On the back of a support vest, a flat metal frame hangs in a cloth pocket, and this part closes the pocket's foot so that the frame cannot slip out below. The frame is 42 mm wide and 6 mm thick with 8 mm corner radii. The 1 mm pocket cloth over it ends flush with the frame's end, and the vest's cloth lies level with the frame's underside and continues below. If the hanging straps go slack, the part carries one side of the suit, about 10 N, in sweat and repeated washing; 1,000 are needed a year.

Ten newtons is little, so the part can be a single strip of webbing, 1.5 mm thick, laser cut so that its edges are sealed against fraying in the wash. I make it 40 mm wide, which covers nearly all of the 42 mm frame.

The strip laps the pocket by about 21 mm, which leaves room for stitching above the frame's end. It then turns over the end, drops at a steep slope and turns out again to lie about 8 mm on the vest, where it is sewn down. Both turns have an inside radius of 1.5 mm. The upper one passes about 0.8 mm clear of the frame's edge, so the metal does not rub the webbing while the straps carry the weight.

The part in CadQuery (millimetres):

```python
"""Pocket end.

The origin is the middle of the strip's upper end, on the face of the pocket cloth: 22 mm up from the frame's end and 7 mm out from
the frame's underside. x runs down the frame, z away from the wearer's back.
"""

from math import acos, atan2, cos, degrees, hypot, pi, sin
import cadquery as cq

FRAME_T = 6
CLOTH_T = 1
WEB_T = 1.5
BELT_W = 40

FOOT_X, FOOT_Z = 22, -(FRAME_T + CLOTH_T)  # the frame's end, on its underside
END_X = FOOT_X + 14

# The strip bends over one bar and under the next, both of radius WEB_T
UPPER_X, UPPER_Z = FOOT_X - 0.5, -WEB_T
LOWER_X, LOWER_Z = FOOT_X + 5.5, FOOT_Z + 2 * WEB_T

# Normal of the sloping run between the bars
dx, dz = LOWER_X - UPPER_X, LOWER_Z - UPPER_Z
up = atan2(dz, dx) + acos(3 * WEB_T / hypot(dx, dz))
nx, nz = cos(up), sin(up)
bend = degrees(pi / 2 - up)

upper_run = cq.Workplane("XY").box(UPPER_X, BELT_W, WEB_T, centered=(False, True, False))

upper_bend = (
    cq.Workplane("YZ", origin=(UPPER_X, 0, WEB_T / 2))
    .rect(BELT_W, WEB_T)
    .revolve(bend, (0, -1.5 * WEB_T), (1, -1.5 * WEB_T))
)

slope = (
    cq.Workplane("XZ")
    .polyline([
        (UPPER_X + WEB_T * nx, UPPER_Z + WEB_T * nz),
        (UPPER_X + 2 * WEB_T * nx, UPPER_Z + 2 * WEB_T * nz),
        (LOWER_X - WEB_T * nx, LOWER_Z - WEB_T * nz),
        (LOWER_X - 2 * WEB_T * nx, LOWER_Z - 2 * WEB_T * nz),
    ])
    .close()
    .extrude(BELT_W / 2, both=True)
)

lower_bend = (
    cq.Workplane("YZ", origin=(LOWER_X, 0, FOOT_Z + WEB_T / 2))
    .rect(BELT_W, WEB_T)
    .revolve(bend, (0, 1.5 * WEB_T), (1, 1.5 * WEB_T))
)

lower_run = (
    cq.Workplane("XY", origin=(LOWER_X, 0, FOOT_Z))
    .box(END_X - LOWER_X, BELT_W, WEB_T, centered=(False, True, False))
)

result = (
    upper_run
    .union(upper_bend, clean=False)
    .union(slope, clean=False)
    .union(lower_bend, clean=False)
    .union(lower_run, clean=False)
)
```
